At the back of an analytical balance, a main board looks out through an opening that runs from z = 19 to 45.5 mm above the bench and widens evenly from 142 mm at the sill to 144.8 mm at the top; this part closes the opening round the sockets and roofs most of the board. With x from the middle and y backwards from the pan's axis, the board's top lies at z = 22.6 and its rear edge at y = 146, two M3 bosses stand at (±79, 130, 44.1), and the sockets need these clear openings, centred at (x, z): power 9 x 9 at (-55, 29.1), USB 13 x 7.2 at (-32, 24.3), network 17 x 14.6 at (-5, 29.8), serial 31.5 x 13.2 at (37, 29), terminal 9 x 12 at (62, 28.2). It lives in room air, is bumped by plugs, and is needed 3,000 times a year.

A roof and a rear panel at right angles do the whole job, so I laser-cut one blank and bend it once. That needs no press tool at 3,000 a year. The sheet is 1.2 mm galvanised steel, stiff enough to be tumbled after cutting and to take a misplaced plug.

The panel is 141.4 mm wide, 0.3 mm short of the opening on each side at the sill and 1.7 mm at the top, and ends 0.2 mm above the sill. Its inner face clears the board's edge by 0.7 mm. The roof lies directly on the two bosses, and only there does it widen, to a strip 168 x 12 mm with 3.4 mm holes.

All five openings are cut in the flat. The tallest, for the network, ends at z = 37.1, and the bend begins at 42.9, so 5.8 mm of flat sheet keeps the hole from being pulled out of shape. The narrowest web is under the USB opening: 24.3 - 3.6 - 19.2 = 1.5 mm.

The model, in build123d:

```python
"""Board shield. Covers the main board and closes the port opening"""

from math import radians, tan
from build123d import *

SIDES = (-1, 1)
CUT = Mode.SUBTRACT


def pairs(x, *ys):
    return [(s * x, y) for y in ys for s in SIDES]


SEAM = 45.5
PCB = 1.6
BOARD_Z = 21
BOARD_HALF = 70
BOARD_BACK = 146
SILL_Z = 19
SHIELD_SCREWS = pairs(79, 130)
SHIELD_Z = 44.1
SHIELD_T = 1.2
PORTS = {"power": (-55, 6.5, 9, 9), "usb": (-32, 1.7, 13, 7.2), "network": (-5, 7.2, 17, 14.6), "serial": (37, 6.4, 31.5, 13.2),
         "terminal": (62, 5.6, 9, 12)}  # x, height, width, tall


def posts(points, d, z0, z1, draft=0, mode=Mode.ADD, on=Plane.XY):
    """Bosses or holes, d across at z0, that widen by their draft toward z1."""
    h = abs(z1 - z0)
    with Locations(*[on.location * Pos(*p, (z0 + z1) / 2) * Rot(180 * (z1 < z0), 0, 0) for p in points]):
        if draft:
            Cone(d / 2, d / 2 + h * tan(radians(draft)), h, mode=mode)
        else:
            Cylinder(d / 2, h, mode=mode)


def holes(points, d, z0, z1, draft=0, on=Plane.XY):
    posts(points, d, z0, z1, draft, CUT, on)


def folded(middle, t, on, start, end, r=None):
    """Sheet t thick along a middle line, bent to an inside radius of r, or else t."""
    with BuildPart() as sheet:
        with BuildSketch(on.offset(start)):
            with BuildLine() as line:
                FilletPolyline(*middle, radius=(r or t) + t / 2)
            trace(line.edges(), line_width=t)
        extrude(amount=end - start, dir=on.z_dir)
    return sheet.part


y, z = BOARD_BACK + 1.3, SHIELD_Z + SHIELD_T / 2
with BuildPart() as shield:
    add(folded([(108, z), (y, z), (y, SILL_Z + 0.2)], SHIELD_T, Plane.YZ, -BOARD_HALF - 0.7, BOARD_HALF + 0.7))
    with BuildSketch(Plane.XY.offset(SHIELD_Z)), Locations((0, SHIELD_SCREWS[0][1])):
        RectangleRounded(2 * SHIELD_SCREWS[1][0] + 10, 12, 3)
    extrude(amount=SHIELD_T)
    holes(SHIELD_SCREWS, 3.4, SHIELD_Z, SEAM)
    for x, up, w, h in PORTS.values():  # barrel 5.5 x 2.1, USB-C, RJ45, D-sub 9, Micro-Fit 2 x 2
        with Locations((x, y, BOARD_Z + PCB + up)):
            Box(w, 3, h, mode=CUT)

result = shield.part
```
